When a stacker's forks are down, each one lies over a leg of the truck. A guide at the heel has to keep the fork from shifting sideways until its bars rub on the leg.

Heights are from the top of the fork, in its lowest position.

- The leg's side face is vertical and reaches from 10 to 55 mm below. The floor is 85 mm below.
- The guide is carried by the rear face of the upright heel plate, whose lower edge is 58 mm below. It stands 4 mm outside the leg.
- Side load: 1,400 kg in a bend at 0.25 m/s², so 350 N, which one guide may have to take alone.
- It rises and falls with the fork and must enter beside the leg freely each time.
- 300 a year.

To meet the leg over its full height, the lug runs from 58 mm below the fork's top to 4 mm above it. Its foot is level with the heel plate's lower edge, so it adds nothing that could touch the floor.

It stands 23 mm out behind the plate and is 8 mm thick. If the whole 350 N act at its free end, the root sees 350 × 23 / 661 = 12 MPa. Mild steel is ample, and the long upright edge gives the weld 62 mm.

The shape is a plain laser-cut rectangle, welded on and coated with the carriage. It needs no bend or machining, because the 4 mm gap is set when it is placed for welding.

The model, in FreeCAD:

```python
"""Heel lug. Welded behind the heel plate, it keeps the lowered fork over its leg.

It is drawn lying flat: y is the height from the fork's top, x = 0 is the heel plate's rear face, and z runs through the thickness.
"""

import FreeCAD as App
import Part
from FreeCAD import Vector

FORK_T = 8
BAR_H = 50
FORK_DEPTH = FORK_T + BAR_H
LUG_T = 8
LUG_L = 23


def slab(x0, x1, y0, y1, z0, z1):
    """A block between limits."""
    return Part.makeBox(x1 - x0, y1 - y0, z1 - z0, Vector(x0, y0, z0))


part = slab(-LUG_L, 0, -FORK_DEPTH, 4, 0, LUG_T)

result = part
Part.show(result)
```
